Low at the front of a small robot, two boards read tape and table edges. This part carries one board, and students pull it off upward by hand. 400 a year, no tooling.

Datum: robot's front face y 0, forward negative; x 0 midway between two slots; z 0 at its underside.

- Slots: upright dovetails at x ±6, mouth 4, back 5.8, depth 1.8, open above, blind at z 2.
- Dimple between them: 3.6 wide, 0.65 deep, z 9.6 to 12.4, roof 25° off vertical.
- Board: 17.8 wide, y −2 to −25.3, 1.6 thick, underside z 13. Holes 3.2 at (±6.35, −16.7). Side notches 1.4 deep, 9 long at the mouth and 6.2 at the bottom, at y −7.7. Lead ends project 1.4 below, within x ±5.5, y −3 to −12.5.
- Two or three optics, 3.8 across, at x 0 and ±6.35, y −22.2, reach down to z 1, shaded from each other.

With no tooling money this is a PETG print, floor down. The body is a block 19 mm wide and 13 mm high, so the board lies on top at its given height. Three upright 4.4 mm bores take the optics and shade them from each other; one pod then suits either board.

Two 2.8 mm pegs locate the board, and a catch at each side notch reaches 0.4 mm over it. The catches stand across the layers, the weak way, so they are long and thicken from 1.5 to 2.6 mm at the root. A pocket 2.6 mm deep clears the lead ends.

Two dovetail fingers slide down the slots with 0.15 mm of play a side and stop on the slots' floors. Between them a 1.2 mm tongue carries a bump that clicks 0.45 mm into the dimple. Both its ramps lie 25° off the pull, so a pull of a few newtons should free the pod. The price is that unplugging a cable without holding the pod may lift it too.

The model, in FreeCAD:

```python
"""Sensor pod."""

import math
import FreeCAD as App
import Part
from FreeCAD import Vector

UNDERSIDE = 9
FLOOR_TOP = UNDERSIDE + 2
PCB = 1.6
EDGE_BREAK = 0.4
PLAY = 0.2
BARB, SHORT_BARB = 0.5, 0.4  # how far into the slots the fingers' feet stay flat before their bevel; how far a catch reaches over the board
LAYER = 0.2
SLIT = 0.9
SLOT_PITCH = 12
SLOT_MOUTH = 4
SLOT_CORNER = 0.3
SLOT_FLARE = 0.5  # a side, for each millimetre of depth
PEG_D = 2.8
POD_W, POD_L, POD_H, POD_R, POD_FLOOR = 19, 26, 13, 3, 1.2
CATCH_Y, CATCH_W, CATCH_T, CATCH_OUT, CATCH_H = -7.7, 7.2, 1.5, 9.7, 16.6
CATCH_ROOT = 2.6  # the catch thickens toward the floor
CORE_HALF, LEAD_ROOM = 6.3, 2.6  # the core ties the pod's nose to its fingers
FINGER_PLAY, FINGER_REACH = 0.15, 1.3  # the fingers run free to the floors of their slots; the pod's weight and its tongue draw them against the flanks
POD_GAP = FINGER_PLAY / SLOT_FLARE
TONGUE_W, TONGUE_T, TONGUE_FOOT = 5.2, 1.2, 2
DETENT, DETENT_W, DETENT_SLOPE = 0.45, 3, 25  # both ramps lie this many degrees off the pull, so neither locks itself
DETENT_RUN = (DETENT + POD_GAP) / math.tan(math.radians(DETENT_SLOPE))
SENSOR_W = 17.8
SENSOR_NOTCH = 1.4
SENSOR_PEG_X, SENSOR_PEG_Y = 6.35, -16.7
OPTIC_Y = -22.2
OPTIC_BORE = 4.4
PITCH = 2.54
BOTH = (1, -1)


def row(count, pitch=PITCH):
    """Points along x, centred."""
    return [(pitch * (k - (count - 1) / 2), 0) for k in range(count)]


SENSOR_PEGS = [(s * SENSOR_PEG_X, SENSOR_PEG_Y) for s in BOTH]


def block(x0, x1, y0, y1, z0, z1):
    """A box, by its faces."""
    return Part.makeBox(abs(x1 - x0), abs(y1 - y0), abs(z1 - z0), Vector(min(x0, x1), min(y0, y1), min(z0, z1)))


def prism(points, along):
    """A polygon, extruded."""
    return Part.Face(Part.makePolygon([*points, points[0]])).extrude(along)


def mirrored(points):
    """The corners of a symmetric outline from those of its +x half."""
    return [*points, *[(-x, y) for x, y in reversed(points)]]


def upright_edges(shape, y):
    """The vertical edges that stand at y."""
    return [e for e in shape.Edges if e.BoundBox.ZLength > 1 and abs(e.CenterOfMass.y - y) < 1e-4]


def dovetail(mouth, depth):
    """Corners of a dovetail that opens on y = 0 and widens toward +y."""
    return mirrored([(mouth / 2, 0), (mouth / 2 + SLOT_FLARE * depth, depth)])


inner, half = CATCH_OUT - CATCH_T, CATCH_W / 2
notch, board_top = SENSOR_W / 2 - SENSOR_NOTCH, POD_H + PCB + 0.05
tip = notch - SHORT_BARB
profile = [(POD_W / 2 - EDGE_BREAK, 0), (CATCH_OUT, CATCH_OUT - POD_W / 2 + EDGE_BREAK), (CATCH_OUT, CATCH_H),
           (tip + 1, CATCH_H), (tip, board_top + 0.6), (tip, board_top + 0.3), (tip + 0.3, board_top),
           (notch + 0.1, board_top), (notch + 0.1, POD_H), (inner, POD_H - 1), (CATCH_OUT - CATCH_ROOT, POD_FLOOR), (CATCH_OUT - CATCH_ROOT, 0)]
plan = [(CATCH_OUT, half), (inner, half), (tip, half - inner + tip), (tip, inner - tip - half), (inner, -half), (CATCH_OUT, -half)]
catch = prism([Vector(x, -half, z) for x, z in profile], Vector(0, CATCH_W, 0))
catch = catch.common(prism([Vector(x, y, 0) for x, y in plan], Vector(0, 0, CATCH_H)))

pod = block(-POD_W / 2, POD_W / 2, -POD_L, -POD_GAP, 0, POD_H)
pod = pod.makeFillet(POD_R, upright_edges(pod, -POD_L))
pod = pod.makeFillet(1, upright_edges(pod, -POD_GAP))
pod = pod.makeChamfer(EDGE_BREAK, [e for e in pod.Edges if e.BoundBox.ZLength < 0.1])

# room for the lead ends and for the catches to spring
for s in BOTH:
    pod = pod.cut(block(s * CORE_HALF, s * POD_W, CATCH_Y - half - SLIT, CATCH_Y + half + SLIT, POD_FLOOR, POD_FLOOR + POD_H))
pod = pod.cut(block(-CORE_HALF, CORE_HALF, SENSOR_PEG_Y + PEG_D, -POD_GAP - TONGUE_T - SLIT, POD_H - LEAD_ROOM, POD_H))

# a tongue between the fingers clicks into the dimple in the robot's front face; its foot is slit free of the floor and bends with it
tongue_root = -POD_GAP - TONGUE_T - TONGUE_FOOT
pod = pod.cut(block(-TONGUE_W / 2, TONGUE_W / 2, tongue_root, -POD_GAP - TONGUE_T, POD_FLOOR, POD_H))
for s in BOTH:
    pod = pod.cut(block(s * TONGUE_W / 2, s * (TONGUE_W / 2 + SLIT), tongue_root, 0, 0, POD_H))
pod = pod.fuse(block(-TONGUE_W / 2, TONGUE_W / 2, -POD_GAP - TONGUE_T, -POD_GAP, POD_FLOOR, POD_H)).removeSplitter()
detent = [(-POD_GAP, POD_H), (DETENT, POD_H - DETENT_RUN), (DETENT, POD_H - DETENT_RUN - LAYER), (-POD_GAP, POD_H - 2 * DETENT_RUN - LAYER)]
pod = pod.fuse(prism([Vector(-DETENT_W / 2, y, z) for y, z in detent], Vector(DETENT_W, 0, 0)))
for turn in (0, 180):
    pod = pod.fuse(catch.rotated(Vector(0, 0, 0), Vector(0, 0, 1), turn).translated(Vector(0, CATCH_Y, 0)))
pod = pod.removeSplitter()

# three bores shade the optical parts from each other
sink_r = OPTIC_BORE / 2 + 0.2
sink_h = sink_r / math.tan(math.radians(82 / 2))
for k in (-1, 0, 1):
    pod = pod.cut(Part.makeCylinder(OPTIC_BORE / 2, POD_H + 2, Vector(k * SENSOR_PEG_X, OPTIC_Y, -1)))
    pod = pod.cut(Part.makeCone(0, sink_r, sink_h, Vector(k * SENSOR_PEG_X, OPTIC_Y, POD_H - sink_h)))

for x, y in SENSOR_PEGS:
    peg = Part.makeCylinder(PEG_D / 2, PCB + PLAY, Vector(x, y, POD_H))
    peg = peg.makeChamfer(0.3, [e for e in peg.Edges if e.CenterOfMass.z > POD_H + 1])
    pod = pod.fuse(peg)

# two dovetail fingers stand on the floors of their slots, their flanks on the slots' flanks
seat = FLOOR_TOP - UNDERSIDE
finger_plan = mirrored([(SLOT_MOUTH / 2 - FINGER_PLAY, -1), *dovetail(SLOT_MOUTH - 2 * FINGER_PLAY, POD_GAP + FINGER_REACH)[:2]])
bevel = prism([Vector(-POD_W, y, z) for y, z in [(BARB, seat), (FINGER_REACH, seat), (FINGER_REACH, seat + FINGER_REACH - BARB)]],
              Vector(2 * POD_W, 0, 0))
for x, _ in row(2, SLOT_PITCH):
    finger = prism([Vector(x + px, py - POD_GAP, seat) for px, py in finger_plan], Vector(0, 0, POD_H - seat))
    finger = finger.makeFillet(SLOT_CORNER - 0.1, upright_edges(finger, FINGER_REACH))
    pod = pod.fuse(finger.cut(bevel))

result = pod.removeSplitter()
Part.show(result)
```
